A player rolls the robot's throwing head by hand to choose the spin, and should feel it click in every 45 degrees. A sprung pin in the head does this.

All radii are from the roll axis:

- The pin slides radially in a moulded blind bore, 4.2 mm wide at its floor (radius 44) and about 4.5 at its mouth (radius 27.8).
- It drops into V notches of 90 degrees in a plastic lip. The lip's surface is at radius 27, and the notches' roots are at 25.
- Behind it sits a coil spring, 3.8 mm outside, 11.5 free, 5 when solid, about 1.9 N/mm.
- Wanted: 5 to 7 N in the notch, and no rattle.
- It must not wear the lip, and gets no grease.
- 4,000 a year.

It has to slide dry on plastic without cutting into it, so I use acetal. A pin this plain is turned from bar in one chucking, and needs no mould.

The shank tapers with the bore, from 4.4 mm behind the point to 4.25 at the back. The point is a cone of 45 degrees a side, 1.7 mm high, and matches the notch. It ends in a 1 mm flat, which stays 0.5 mm off the notch's root, so the flanks seat without play.

The taper is there against rattle. A plain 4 mm pin clears the bore's floor by only 0.2 mm, but it never gets that far in. Seated, it would have 0.35 mm of play at its back and almost 0.5 at the bore's mouth, so the head could still rock half a degree each way, and rattle. The tapered shank leaves about 0.1 mm all along, and the head rocks less than 0.2 degrees each way. With the pin up on the lip, 0.07 mm is left, so it doesn't wedge in the bore.

The spring sets the length. With the tip at radius 25.5, a 10 mm pin leaves 44 - 25.5 - 10 = 8.5 mm for the spring. That squeezes it by 3 mm, for 5.7 N. On the lip the pin lifts 1.5 mm; the spring is then 7 mm long, still clear of solid, and presses with 8.6 N. Seated, 7.7 mm of the pin stays in the bore, 1.75 times its diameter, so it doesn't tip and jam.

The part in CadQuery (millimetres):

```python
"""Detent pin. Its origin is the middle of its tip, which lies at radius 25.5 in the notch; z points outward, to the spring."""

import cadquery as cq

DETENT_D, DETENT_BACK = 4.4, 4.25  # behind the point and at the back: the shank tapers with the moulded bore
DETENT_L = 10
DETENT_POINT = 1.7

result = (
    cq.Workplane("XZ")
    .polyline([
        (0, 0),
        (DETENT_D / 2 - DETENT_POINT, 0),
        (DETENT_D / 2, DETENT_POINT),
        (DETENT_BACK / 2, DETENT_L),
        (0, DETENT_L),
    ])
    .close()
    .revolve(360, (0, 0, 0), (0, 1, 0))
)
```
